- Base of a palm-sized quadcopter; 300,000 a year; dry air, 0 to 40 °C, cooled by rotor wash.
- Datum: middle plane, x left, y aft, z from ground. Body: x ±15.5, y -63.4 to 63.3; a deck shell closes it, screwed at ±11/41.6, z 14.3, and through the sides at y -41, z 24.
- Wing arms, 3.4 wide, turn about x ±7.2, z 8.7 at y -40.2 and 55.1. Open, 4° up, the front arms' tops (4.2 from the axis) press up with 11 N.
- Hinge-plate screws: ±10/-44.7, ±10/-35.7, ±11.6/50.1, ±12.3/59.9.
- Latch plungers, 3.1 square, above the front pins; springs end at z 22.4.
- Main board z 9.35, screws ±11/-19 and ±11/30.5; drive board z 12.3, ±11/-2.8 and ±11/36.2; heat sink z 6.35, 0/-3 and 0/29.4.
- Camera dampers, neck 2.0: ±9.6/-57.4 and ±9.6/-50.8, z 22.
- Belly sensors: y -26.3, x 0 and ±8.7.
- USB-C: left, y -10.7, z 11.8.
- Keeper magnets, 3 x 3 x 1, hold the rear arms open: ±12/55.1, in the slot's roof at z 17.4.
- The camera yoke's catch post, 3.2, stands free in the chin at 0/-50.8, with 0.4 of play all round; the camera's flat cables pass at ±13/-54.4.
- The motors' leads pass inward under the hinge pins, at z 6.
- Status lens: in the nose, 9.4 wide, z 24.5 to 26.6. Speaker, 11 x 15: on the belly at -3.9/39.6.

Nearly every other piece is located from this one, so it is a single PC-ABS moulding. Slides form the vented sides and the nose.

The belly is 1.0 thick. The side walls go from about 1.0 at the middle seam to 1.2 at the floor, through draft.

Each arm slot is 4.0 wide, which leaves 0.3 on either side of an arm. The front slot's roof rises at 4° toward the outside, so the open arm bears on a flat from x = 10.6 to 15.5 and not on one edge.

Square guides of 3.4 stand over the front pins for the plungers, with a 2.1 hole at the top for their stems.

Boards, sink and deck screw onto 3.2 posts with 1.15 pilot holes, all open upward, so they need no slide.

Slanted louvres in both sides and a barred belly vent let the wash through. The chin is a 0.9 plate at z = 22, and its damper holes are chamfered below, where the dampers are pulled in.

The model, in build123d:

```python
"""Lower shell."""

from functools import cache
from math import cos, radians, tan
from build123d import *

DRAFT = 0.6
WALL, THIN = 1.0, 0.9
GAP, LEAD_IN = 0.1, 0.3
SIDES = (1, -1)
HEAD_H = 0.6
CLEAR_D, PILOT_D, SPOT_D, BOSS_D = 1.6, 1.15, 2.9, 3.2
PILOT_DEPTH = 3.8
HALF, NOSE, TAIL = 15.5, -63.4, 63.3
BELLY, DECK, CHIN = 1.1, 28.6, 22.0
FLOOR = BELLY + WALL
BILGE_X, BILGE_Z = 12.5, 4.4
NOSE_R = 7.5
BULKHEAD_Y, RECESS_Y, RECESS_X = -46.9, -44.9, 7.3
GUSSET_Z, GUSSET_R = 18.4, 7.5
SEAM_NOSE, SEAM_MID, SEAM_USB, SEAM_TAIL = 26.6, 14.6, 15.2, 19.6
SEAM = [(NOSE - 1, SEAM_NOSE), (-38.4, SEAM_NOSE, 4), (-26.2, SEAM_MID, 4), (-16, SEAM_MID), (-15, SEAM_USB), (-6.4, SEAM_USB), (-5.4, SEAM_MID),
        (46.4, SEAM_MID, 3), (51.6, SEAM_TAIL, 2), (TAIL + 1, SEAM_TAIL)]
SIDE_SCREW_Y, SIDE_SCREW_Z = -41.0, 24.0
SIDE_PAD_X = 13.7
USB_Y, USB_Z, USB_W, USB_H = -10.7, 11.8, 9.3, 3.7  # round the mouth of a USB Type-C receptacle
LOUVRE_Y, LOUVRE_PITCH, LOUVRE_W, LOUVRE_COUNT = -39.6, 4.43, 2.1, 20
LOUVRE_Z, LOUVRE_BAR = (6.6, 12.4), (8.8, 10.3)
VENT_Y, VENT_PITCH, VENT_W, VENT_BAR = (1.3, 24.7), 3.5, 1.9, 1.5
VENT_BARS = {0.5: [13.0], 1.5: [4.7, 21.3]}
SENSOR_Y, RANGE_X = -26.3, 8.7
EYE_D, EYE_RING, RANGE_D, RANGE_RING = 8.4, 10.4, 6.4, 8.6
FOOT_X, FOOT_Y, FOOT_SIZE = 10.2, 38.2, (3.5, 7.6)
SOUND_AT, SOUND_SIZE = (-3.9, 37.5), (1.3, 10.0)
STATUS_W, STATUS_Z = 9.4, 24.5
SHELL_SCREWS = [(side * 11.0, 41.6) for side in SIDES]
SHELL_SEAT = 14.3
MAIN_Z = 9.35
MAIN_SCREWS = [(side * 11.0, y) for side in SIDES for y in (-19.0, 30.5)]
DRIVE_Z = 12.3
DRIVE_SCREWS = [(side * 11.0, y) for side in SIDES for y in (-2.8, 36.2)]
SOC_SIZE = (14.0, 14.0, 1.2)
PAD_T = 1.0
PAD_SQUEEZE = 0.2
SINK_BASE = 1.0
SINK_TOP = MAIN_Z - SOC_SIZE[2] - PAD_T + PAD_SQUEEZE
SINK_SCREWS = [(0, -3.0), (0, 29.4)]
MODULE = 0.45
TEETH = 32
HINGE_X, HINGE_Z = MODULE * TEETH / 2, 8.7
DIHEDRAL = 4
FRONT_SLOT, REAR_SLOT, REAR_ROOF = (-42.2, -38.2), (53.1, 57.1), 17.4
KNUCKLE_R = 4.2
EAR_R = 2.2
EAR_T = 1.2
PLATES = {"nose": (FRONT_SLOT[0], -43.6, 13.0, 10.0, -44.7, 2.2, 0), "front": (FRONT_SLOT[1], -36.2, 13.0, 10.0, -35.7, 2.2, 2.95),
          "gear": (REAR_SLOT[0], 51.1, 13.4, 11.6, 50.1, 2.2, 0), "tail": (REAR_SLOT[1], 58.4, 13.4, 12.3, 59.9, 3.2, 2.4)}
NIB_X, NIB_D = 4.9, 0.9
INNER_PLATES = ("front", "gear")
LEAD_ARCH = (16.6, 7.6)
FRONT_ROOF = HINGE_Z + KNUCKLE_R + 0.25
DETENT_Y = sum(FRONT_SLOT) / 2
PLUNGER_W = 3.1
PLUNGER_PLAY = 0.3
STEM_D = 1.8
SPRING_SEAT = 22.4
KEEPER_X = 12.0
KEEPER_SIZE = (3.0, 3.0, 1.0)
GIMBAL_Y = -55.4
DAMPERS = [(side * 9.6, y) for side in SIDES for y in (-2.0, 4.6)]
DAMPER_NECK = 2.0
CATCH_Y = 4.6
CATCH_PLAY = 0.4
FLEX_X, FLEX_Y, FLEX_SLOT = 13.0, 1.0, (1.4, 3.6)


def path(points, close=False):
    """Lines through the points; a third number rounds that corner."""
    spots, ends, edges = [Vector(*p[:2]) for p in points], [], []
    for k, (point, spot) in enumerate(zip(points, spots)):
        if len(point) == 2:
            ends.append((spot, spot))
            continue
        back, on = (spots[k - 1] - spot).normalized(), (spots[(k + 1) % len(spots)] - spot).normalized()
        leg = point[2] / tan(radians(back.get_angle(on)) / 2)
        ends.append((spot + back * leg, spot + on * leg))
        edges.append(Edge.make_tangent_arc(ends[-1][0], -back, ends[-1][1]))
    edges += [Edge.make_line(a[1], b[0]) for a, b in zip(ends, ends[1:] + ends[:close]) if (a[1] - b[0]).length > 1e-6]
    return Wire.combine(edges)[0]


def outline(points, radius=0):
    """A face inside the points; radius rounds the corners that have none of their own."""
    corners = [(*p, radius) if radius and len(p) == 2 else p for p in points]
    face = Face(path(corners, close=True))
    return face if face.normal_at().Z > 0 else Face(path(corners[::-1], close=True))


def panel(xs, ys, radius=0):
    (x0, x1), (y0, y1) = sorted(xs), sorted(ys)
    return outline([(x0, y0), (x1, y0), (x1, y1), (x0, y1)], radius)


def about(centre, size):
    return centre - size / 2, centre + size / 2


def patch(at, size, radius=0):
    return panel(about(at[0], size[0]), about(at[1], size[1]), radius)


def discs(spots, d):
    return [Face(Wire.make_circle(d / 2, Plane((*spot, 0)))) for spot in spots]


def rise(faces, start, end, draft=0, mode=Mode.ADD, plane=Plane.XY):
    """Extrudes sketches that lie at start along the plane's normal to end, narrowing by the draft."""
    placed = [plane.offset(start) * face for each in (faces if isinstance(faces, list) else [faces]) for face in each.faces()]
    way = plane.z_dir * (1 if end > start else -1)
    return extrude([face if face.normal_at().dot(way) > 0 else -face for face in placed], abs(end - start), taper=draft, mode=mode)


def cut(faces, start, end, draft=0, plane=Plane.XY):
    return rise(faces, start, end, draft, Mode.SUBTRACT, plane)


def lead_in(spots, d, face, way, plane=Plane.XY, size=LEAD_IN, mode=Mode.SUBTRACT):
    """Chamfers the mouths of holes that run from face toward way."""
    return rise(discs(spots, d + 2 * size), face, face + way * size, 45, mode, plane)


SIDE, END = Plane.YZ, Plane.XZ  # sketches in (y, z) along x, and in (x, z) along -y


def slope(height):
    """What the draft takes off over a height."""
    return height * tan(radians(DRAFT))


def body_plan(inset=0):
    return outline([(-HALF + inset, NOSE + inset, NOSE_R - inset), (HALF - inset, NOSE + inset, NOSE_R - inset), (HALF - inset, TAIL - inset), (-HALF + inset, TAIL - inset)])


def bilge(inset=0):
    """The body's cross-section, with its two long chamfers."""
    x = BILGE_X - 0.45 * inset
    wide, high = x + (HALF + 1 - BILGE_X), BELLY + inset + (HALF + 1 - BILGE_X) * (BILGE_Z - BELLY) / (HALF - BILGE_X)
    return outline([(-x, BELLY + inset), (x, BELLY + inset), (wide, high), (wide, DECK + 2), (-wide, DECK + 2), (-wide, high)])


def hinge_pocket(slot, more=0):
    """The extent in y of a pair of arms with the uprights of their two plates."""
    return slot[0] - WALL - more, slot[1] + WALL + more


def plate_screws(name):
    return [(side * PLATES[name][3], PLATES[name][4]) for side in SIDES]


def plate_ears(name, play=0):
    """The plate's foot, and round ears that reach from it past the screws; two nibs locate the nose plate."""
    face, back, half, _, y = PLATES[name][:5]
    way, r = (1 if back > face else -1), EAR_R + play
    root = face + way * WALL / 2
    ears = [outline([(x - r, root), (x + r, root), (x + r, y + way * r, r), (x - r, y + way * r, r)]) for x, _ in plate_screws(name)]
    nibs = discs([(side * NIB_X, back) for side in SIDES], NIB_D + 2 * play) if name == "nose" else []
    return ears + nibs + [panel(about(0, 2 * (half - GAP + play)), (root, back + way * play))]


def slot_profiles():
    """The slots in which the arms swing; the front one's roof follows the top of the open arms."""
    roof = lambda x: HINGE_Z + KNUCKLE_R / cos(radians(DIHEDRAL)) + (x - HINGE_X) * tan(radians(DIHEDRAL))
    knee = HINGE_X + (FRONT_ROOF - roof(HINGE_X)) / tan(radians(DIHEDRAL))
    half = [(knee, FRONT_ROOF), (HALF + 1, roof(HALF + 1)), (HALF + 1, 0)]
    return (FRONT_SLOT, outline(half + [(-x, z) for x, z in half[::-1]])), (REAR_SLOT, panel((-HALF - 1, HALF + 1), (0, REAR_ROOF)))


def louvres(side):
    """Slots at 45 degrees in a side wall, every second one barred; they stop short of the USB socket."""
    low, high = LOUVRE_Z
    slots = []
    for k in range(LOUVRE_COUNT):
        spans = [(low, high)] if k % 2 else [(low, LOUVRE_BAR[0]), (LOUVRE_BAR[1], high)]
        if k == 0:
            spans = spans[1:]
        if k == LOUVRE_COUNT - 1 or side == 1 and k in (5, 6):
            spans = [(low, LOUVRE_BAR[0])]
        if side == 1 and k == 4:
            spans = [(low, LOUVRE_BAR[1] - 0.3)]
        y = LOUVRE_Y + k * LOUVRE_PITCH - low - 0.4
        slots += [outline([(y + a, a, 0.3), (y + a + LOUVRE_W, a, 0.8), (y + b + LOUVRE_W, b, 0.3), (y + b, b, 0.8)]) for a, b in spans]
    return slots


def belly_vent():
    with BuildSketch() as vent:
        for column, bars in VENT_BARS.items():
            for side in SIDES:
                add(panel(about(side * column * VENT_PITCH, VENT_W), VENT_Y))
                add([patch((side * column * VENT_PITCH, y), (VENT_W, VENT_BAR)) for y in bars], mode=Mode.SUBTRACT)
        add(panel(about(0, 3 * VENT_PITCH + VENT_W), VENT_Y, 1.3), mode=Mode.INTERSECT)
    return vent.sketch


def sensor_discs(eye, ranger):
    return discs([(0, SENSOR_Y)], eye) + discs([(side * RANGE_X, SENSOR_Y) for side in SIDES], ranger)


def hinge_spots(y):
    return [(side * HINGE_X, y) for side in SIDES]


def chin_room():
    """What the gimbal needs under the nose, between the two gussets."""
    x, front = HALF - WALL, NOSE - 2
    return outline([(-x, front), (x, front), (x, BULKHEAD_Y), (RECESS_X + 1.2, BULKHEAD_Y), (RECESS_X, RECESS_Y), (-RECESS_X, RECESS_Y), (-RECESS_X - 1.2, BULKHEAD_Y), (-x, BULKHEAD_Y)])


def trough():
    """The plan inside the lower shell's walls, at the deck's height."""
    return body_plan(THIN - slope(DECK - SEAM_NOSE))


@cache
def lower_room():
    """The lower shell's inside: a trough with a hump over each hinge and a shallow tray in the nose."""
    wide = (-HALF, HALF)
    with BuildPart() as room:
        rise(trough(), DECK, FLOOR, DRAFT)
        rise(bilge(WALL), -NOSE, -TAIL, mode=Mode.INTERSECT, plane=END)
        cut(outline([(-HALF, NOSE), (HALF, NOSE), (HALF, BULKHEAD_Y + WALL), (RECESS_X + 1.8, BULKHEAD_Y + WALL), (RECESS_X + 0.6, RECESS_Y + WALL),
                     (-RECESS_X - 0.6, RECESS_Y + WALL), (-RECESS_X - 1.8, BULKHEAD_Y + WALL), (-HALF, BULKHEAD_Y + WALL)]), 0, CHIN + THIN, DRAFT)
        cut(panel(wide, hinge_pocket(FRONT_SLOT, 1.1)), 0, FRONT_ROOF + 1.3, DRAFT)
        cut(panel(wide, hinge_pocket(REAR_SLOT, 1.1)), 0, REAR_ROOF + THIN, DRAFT)
        # Lands for the plates' ears and screws
        cut([panel((side * RECESS_X, side * HALF), (BULKHEAD_Y, FRONT_SLOT[0])) for side in SIDES], 0, 8.2)
        cut([panel((side * 9.4, side * HALF), (REAR_SLOT[1], TAIL)) for side in SIDES], 0, 9.2, DRAFT)
        for name in INNER_PLATES:
            seat = PLATES[name][5] + EAR_T
            cut(plate_ears(name, 1.0), 0, seat + THIN)
            cut(discs(plate_screws(name), BOSS_D), seat, seat + PILOT_DEPTH + THIN, DRAFT)
        cut([panel((side * SIDE_PAD_X, side * HALF), about(SIDE_SCREW_Y, 4.6)) for side in SIDES], FRONT_ROOF, SEAM_NOSE, DRAFT)
    return room.part


@cache
def make_lower_shell():
    """Belly, vented sides and chin, with a pocket for each hinge and posts for the boards."""
    with BuildPart() as shell:
        keel = [(TAIL, SEAM_TAIL), (TAIL - slope(SEAM_TAIL), 0), (BULKHEAD_Y, 0), (BULKHEAD_Y - slope(GUSSET_Z), GUSSET_Z, GUSSET_R), (NOSE + 1.5, CHIN), (NOSE - 1, CHIN)]
        rise(outline(SEAM[:-1] + keel), -HALF, HALF, plane=SIDE)
        rise(body_plan(), 0, DECK, mode=Mode.INTERSECT)
        rise(bilge(), -NOSE, -TAIL, mode=Mode.INTERSECT, plane=END)
        cut(chin_room(), 0, CHIN, DRAFT)
        add(lower_room(), mode=Mode.SUBTRACT)
        # Hinge pockets, and guides for the detents
        for (front, rear), profile in slot_profiles():
            cut(profile, -front, -rear, plane=END)
        for name, slot, roof in (("front", FRONT_SLOT, FRONT_ROOF), ("gear", REAR_SLOT, REAR_ROOF)):
            cut(panel(about(0, 2 * (PLATES[name][2] + GAP)), hinge_pocket(slot, 0.15)), BELLY, roof, DRAFT)
        for name, sizes in PLATES.items():
            seat = sizes[5] + EAR_T
            cut(plate_ears(name, GAP + slope(EAR_T + 2)), BELLY, seat, DRAFT)
            cut(discs(plate_screws(name), PILOT_D), seat, seat + PILOT_DEPTH, DRAFT)
        cut([panel(about(x, 2 * EAR_R + 3 * GAP), (BULKHEAD_Y - 1, y)) for x, y in plate_screws("nose")], BELLY, PLATES["nose"][5] + EAR_T, DRAFT)  # the nose ears' pockets open to the front
        for face, back, *_, seat, _ in (PLATES[name] for name in INNER_PLATES):  # open below, so that the leads go up with the hinge
            cut(panel(about(0, LEAD_ARCH[0]), (face, back + (GAP if back > face else -GAP))), seat, LEAD_ARCH[1], DRAFT)
        guide = PLUNGER_W + PLUNGER_PLAY
        rise([patch(spot, (guide + 2 * WALL,) * 2, 1.2) for spot in hinge_spots(DETENT_Y)], FRONT_ROOF + 1, SPRING_SEAT + THIN, DRAFT)
        cut([patch(spot, (guide, guide), 0.3) for spot in hinge_spots(DETENT_Y)], FRONT_ROOF, SPRING_SEAT, DRAFT)
        cut(discs(hinge_spots(DETENT_Y), STEM_D + PLUNGER_PLAY), SPRING_SEAT, SPRING_SEAT + THIN)
        keepers = [(side * KEEPER_X, sum(REAR_SLOT) / 2) for side in SIDES]
        rise([panel((x * 0.8, x * 1.25), about(y, 5.0)) for x, y in keepers], REAR_ROOF + 0.5, REAR_ROOF + KEEPER_SIZE[2] + THIN)
        cut([patch(spot, (KEEPER_SIZE[0] + 2 * GAP, KEEPER_SIZE[1] + 2 * GAP)) for spot in keepers], REAR_ROOF, REAR_ROOF + KEEPER_SIZE[2])
        # Belly: sensor rings, feet, vent and sound slot
        for ring in sensor_discs(EYE_RING, RANGE_RING):
            rise(ring, BELLY + 0.6, 0, 12)
        rise([patch((side * FOOT_X, FOOT_Y), FOOT_SIZE, 1.4) for side in SIDES], BELLY, 0, 35)
        cut(sensor_discs(EYE_D, RANGE_D) + [belly_vent(), patch(SOUND_AT, SOUND_SIZE, 0.4)], 0, FLOOR)
        # Sides
        for side in SIDES:
            cut(louvres(side), side * HALF, side * (HALF - 1.5), plane=SIDE)
            cut(discs([(SIDE_SCREW_Y, SIDE_SCREW_Z)], SPOT_D - 0.2), side * HALF, side * (HALF - HEAD_H - GAP), plane=SIDE)
            cut(discs([(SIDE_SCREW_Y, SIDE_SCREW_Z)], CLEAR_D), side * HALF, side * (SIDE_PAD_X - 1), plane=SIDE)
        cut(patch((USB_Y, USB_Z), (USB_W, USB_H), 1.6), HALF, HALF - 1.5, plane=SIDE)
        # Nose: seat of the status lens, holes for the dampers, the yoke's catch and the gimbal's cables
        cut(status_outline(GAP), -NOSE, -NOSE - 1.5, plane=END)
        dampers = [(x, GIMBAL_Y + y) for x, y in DAMPERS]
        cut(discs(dampers, DAMPER_NECK) + discs([(0, GIMBAL_Y + CATCH_Y)], BOSS_D + 2 * CATCH_PLAY), CHIN, CHIN + THIN)
        lead_in(dampers, DAMPER_NECK, CHIN, 1)
        cut([patch((side * FLEX_X, GIMBAL_Y + FLEX_Y), FLEX_SLOT, 0.5) for side in SIDES], CHIN, CHIN + THIN)
        # Posts
        for spots, top in ((MAIN_SCREWS, MAIN_Z), (DRIVE_SCREWS, DRIVE_Z), (SHELL_SCREWS, SHELL_SEAT), (SINK_SCREWS, SINK_TOP - SINK_BASE)):
            rise(discs(spots, BOSS_D), FLOOR, top, DRAFT)
            cut(discs(spots, PILOT_D), top, top - min(PILOT_DEPTH, top - FLOOR), DRAFT)
    return shell.part


def status_outline(play=0):
    half, low = STATUS_W / 2 + play, STATUS_Z - play
    return outline([(-half, SEAM_NOSE), (-half, low, 1.0), (half, low, 1.0), (half, SEAM_NOSE)])


result = make_lower_shell()
```
